Four guide blocks sit under a machine base where no grease gun can reach them. Design the piece on top of the base at which all four are greased, each through its own line, so that a blocked line is noticed. The base plate is 20 mm thick, and the lines leave downward through openings that we will cut to suit you. Use standard M6 nipples (8 mm across flats) and M6 push-in fittings for 4 mm tube; both have 5 mm of thread. The free strip runs 105 mm back from the plate's front edge. A gun's coupler, about 15 mm across, must fit on any nipple. We build 200 a year, for a shop with oil mist.

Separate lines mean four separate passages, and the shortest passage is straight down: nipple on top, tube fitting underneath. No cross drilling or plugs are needed.

The body is S235 bright bar, sawn to 30 x 64 x 20 mm, drilled from the top and blackened. At 20 mm high it takes 5 mm of thread from each end and leaves 10 mm between them.

The passages stand 16 mm apart across the block and 48 mm along it. A 15 mm coupler reaches 7.5 mm from its nipple's centre, while the next nipple's hexagon begins more than 11 mm away. The walls outside the threads are 4 mm at the sides and 5 mm at the ends.

Two 5.5 mm screw holes lie on the centreline between the pairs of passages, 18 mm apart, where they keep 11 mm from any passage. The 64 mm length fits the 105 mm strip.

The base plate needs four 11 mm openings on the passages' centres and two M5 threads under the screw holes. The openings clear the fittings' 8 mm hexagons, which measure 9.2 mm over the corners. No spanner fits in there, so the fittings are screwed in before the block goes on the plate.

The part in CadQuery (millimetres):

```python
"""Grease manifold."""

import cadquery as cq


def grid(xs, ys):
    return [(x, y) for x in xs for y in ys]


def both(half, middle=0):
    return (middle - half, middle + half)


CLEAR = {3: 3.4, 4: 4.5, 5: 5.5, 6: 6.6, 8: 9, 10: 11, 12: 13.5}  # ISO 273, medium
MANIFOLD_SIZE = (30, 64, 20)
MANIFOLD_PORTS = grid(both(8), both(24))
MANIFOLD_HOLES = grid([0], both(9))


def make_grease_manifold():
    """Four upright passages, each with a nipple on top and the line to one guide block underneath."""
    return (
        cq.Workplane("XY")
        .box(*MANIFOLD_SIZE, centered=(True, True, False))
        .faces(">Z")
        .workplane(origin=(0, 0, 0))
        .pushPoints(MANIFOLD_HOLES)
        .hole(CLEAR[5])
        .faces(">Z")
        .workplane(origin=(0, 0, 0))
        .pushPoints(MANIFOLD_PORTS)
        .hole(6)
    )


result = make_grease_manifold()
```
